This part joins a servo motor to the housing of a robot's shoulder reducer. The motor's shaft carries the reducer's input gear, so the motor must run true to the reducer.

- Housing: a honed bore of 160 mm, which also centres the reducer. Round its mouth is a flat face with eight M6 threads on a 175 mm circle, inside a barrel of 194 mm. The bore's mouth has a lead-in for an O-ring, 1.15 mm wide and 2 deep. Measured from that face, a grease outlet opens into the bore from 10.5 mm on, and the reducer ends at 19 mm.
- Motor: pilot 95 mm, 3 high; four M8 screws on a 130 mm circle. Its flange must stand 20 mm out from the housing's face.
- A 35 mm gear hub turns in the middle at up to 3000 rpm. A 35 × 52 × 7 lip seal runs on it.
- Reducer grease must reach neither motor nor barrel.
- Motor torque about 10 N m at peak; motor mass 6.5 kg.
- 300 a year.

Everything that matters here is round and on one axis, so I turn it from 6061-T6. The load is small and aluminium cuts fast.

A spigot of 159.96 mm, 8 long, enters the same honed bore that holds the reducer. Its play lets the motor sit about 0.02 mm off centre there. An O-ring in the spigot closes the bore to grease.

On the other side, the 95 mm motor pilot and the 52 mm seal seat are cut in one chucking, so the seal runs true to the shaft. The pilot recess is 4 deep for a pilot of 3, so the motor rests on its flange. Behind the seal, a 44 mm bore clears the gear hub by 4.5 mm.

The flange is 188 mm across and 20 thick. That sets the motor's distance and gives its M8 screws 15 mm of thread.

The model, in FreeCAD:

```python
"""Shoulder adapter."""

import math

import FreeCAD as App
import Part
from FreeCAD import Vector


def polar(radius, angle, about=(0, 0)):
    return (about[0] + radius * math.cos(math.radians(angle)), about[1] + radius * math.sin(math.radians(angle)))


def ring(circle, count, start=0, about=(0, 0)):
    return [polar(circle / 2, start + 360 * k / count, about) for k in range(count)]


LEAD = 0.5
DRILL_POINT = 140
PITCH = {8: 1.25}
CLEAR = {6: 6.6}
GROOVE_WIDTH = 2.65
GROOVE_DEPTH = 1.55

# 1.5 kW
MOTOR_PILOT = 95
MOTOR_CIRCLE = 130
MOTOR_SCREW = 8
PILOT_HEIGHT = 3

REDUCER_BODY = 160
SEAL_DIAMETER = 52
SEAL_WIDTH = 7
ADAPTER_SEAT_Y, J2_MOTOR_Y, J2_ADAPTER, J2_ADAPTER_SCREWS = -18, 2, 188, ring(175, 8)


def core_hole(size, depth):
    """A tapped hole's pitch, tap drill and drilled depth."""
    pitch = PITCH[size]
    return pitch, round((size - pitch) * 10 + 0.01) / 10, depth + 3 * pitch


def drill_point(d):
    return d / 2 / math.tan(math.radians(DRILL_POINT / 2))


def turned(*outline):
    """The solid that an outline of (radius, z) sweeps about Z."""
    points = [Vector(r, 0, z) for r, z in outline]
    face = Part.Face(Part.makePolygon(points + points[:1]))
    return face.revolve(Vector(0, 0, 0), Vector(0, 0, 1), 360)


def tapped_hole(size, depth):
    """What one tapped hole takes away, with its mouth on z = 0."""
    _, drill, deep = core_hole(size, depth)
    return turned((0, 0.01), (size / 2, 0.01), (size / 2, -depth), (drill / 2, -depth),
                  (drill / 2, -deep), (0, -deep - drill_point(drill)))


ADAPTER_SPIGOT = 8
ADAPTER_PLAY = 0.04
J2_ADAPTER_THICK = J2_MOTOR_Y - ADAPTER_SEAT_Y

spigot = (REDUCER_BODY - ADAPTER_PLAY) / 2
rim = J2_ADAPTER / 2
root = REDUCER_BODY / 2 - GROOVE_DEPTH
groove_from = -ADAPTER_SPIGOT / 2 - GROOVE_WIDTH / 2
groove_to = groove_from + GROOVE_WIDTH

outside = [
    (spigot - LEAD, -ADAPTER_SPIGOT),
    (spigot, -ADAPTER_SPIGOT + LEAD),
    (spigot, groove_from),
    (root, groove_from),
    (root, groove_to),
    (spigot, groove_to),
    (spigot, 0),
    (rim - LEAD, 0),
    (rim, LEAD),
    (rim, J2_ADAPTER_THICK - LEAD),
    (rim - LEAD, J2_ADAPTER_THICK),
]

# The steps toward the motor, which stands on the face at J2_ADAPTER_THICK
bore = (SEAL_DIAMETER - 8) / 2
seal = SEAL_DIAMETER / 2
pilot = MOTOR_PILOT / 2
seal_from = J2_ADAPTER_THICK - PILOT_HEIGHT - 2 - SEAL_WIDTH
seal_to = J2_ADAPTER_THICK - PILOT_HEIGHT - 1

inside = [
    (bore + LEAD, -ADAPTER_SPIGOT),
    (bore, -ADAPTER_SPIGOT + LEAD),
    (bore, seal_from - LEAD),
    (bore + LEAD, seal_from),
    (seal, seal_from),
    (seal, seal_to - LEAD),
    (seal + LEAD, seal_to),
    (pilot, seal_to),
    (pilot, J2_ADAPTER_THICK - LEAD),
    (pilot + LEAD, J2_ADAPTER_THICK),
]

piece = turned(*outside, *inside[::-1])

# adapter screws
cuts = [Part.makeCylinder(CLEAR[6] / 2, J2_ADAPTER_THICK + 2, Vector(x, y, -1)) for x, y in J2_ADAPTER_SCREWS]

# motor screws
tap = tapped_hole(MOTOR_SCREW, 15)
cuts += [tap.translated(Vector(x, y, J2_ADAPTER_THICK)) for x, y in ring(MOTOR_CIRCLE, 4, 45)]

result = piece.cut(cuts)
Part.show(result)
```
